Needed, 1,500 a year: the part that holds the door spindle of an indoor delivery robot upright in a 3 mm aluminium deck. The spindle runs in two sealed 6002 bearings (15 x 32 x 9 mm) with a 20 mm spacer between their inner rings. With the deck's top as datum, door and gear together push sideways with up to 250 N at 21 mm above it, the gear's underside turns at 11 mm, and the spindle's 39 mm flange starts at 6 mm. Below the deck the space is free to 55 mm from the axis and 90 mm down. M4 nuts pressed into the deck from below may sit on any circle, but need 6.9 mm of sheet between their centres and the edge of any large hole.

The push comes from above both bearings, so their distance matters most. Most of the housing therefore hangs below the deck: 44 mm long, with a bearing at each end and their middles 35 mm apart. The upper one then sees 250 × (20.5 + 35)/35 = 396 N, far below what a 6002 bears.

It is turned from 6061 bar and bored from each end. The seats are 31.98 mm, a light press that keeps the outer rings from creeping. Between them the bore narrows to 28 mm, which leaves a shoulder for each ring and room round the 20 mm spacer.

The body is 42 mm across, with 5 mm of wall round the bearings. In a 42.2 mm deck hole, the nuts' 6.9 mm puts the four screws on a 56 mm circle and makes the flange 64 mm. At 5 mm thick, the flange leaves 6 mm under the gear, enough for 4 mm screw heads.

Indoors the aluminium needs no coating, so the fit stays as bored.

The part in CadQuery (millimetres):

```python
"""Bearing housing. Two 6002 seats; z = 0 is the flange's top."""

import cadquery as cq

BEARING_W = 9
BEARING_SEAT = 31.98
HOUSING_D, HOUSING_L, HOUSING_FLANGE, HOUSING_FLANGE_T, HOUSING_PCD = 42, 44, 64, 5, 56  # the M4 clinch nuts need 6.9 to the edge of the deck's hole
HOUSING_BORE = 28
CLEAR = {3: 3.4, 4: 4.5, 5: 5.5, 6: 6.6}  # clearance holes

seat, low = BEARING_SEAT / 2, -HOUSING_L
housing = (
    cq.Workplane("XZ")
    .polyline([
        (seat + 0.5, 0),
        (HOUSING_FLANGE / 2 - 0.5, 0),
        (HOUSING_FLANGE / 2, -0.5),
        (HOUSING_FLANGE / 2, -HOUSING_FLANGE_T),
        (HOUSING_D / 2, -HOUSING_FLANGE_T),
        (HOUSING_D / 2, low + 1),
        (HOUSING_D / 2 - 1, low),
        (seat + 0.5, low),
        (seat, low + 0.5),
        (seat, low + BEARING_W),
        (HOUSING_BORE / 2, low + BEARING_W),
        (HOUSING_BORE / 2, -BEARING_W),
        (seat, -BEARING_W),
        (seat, -0.5),
    ])
    .close()
    .revolve(360, (0, 0, 0), (0, 1, 0))
)
screws = (
    cq.Workplane("XY")
    .polarArray(HOUSING_PCD / 2, 0, 360, 4)
    .circle(CLEAR[4] / 2)
    .extrude(-HOUSING_FLANGE_T)
)

result = housing.cut(screws)
```
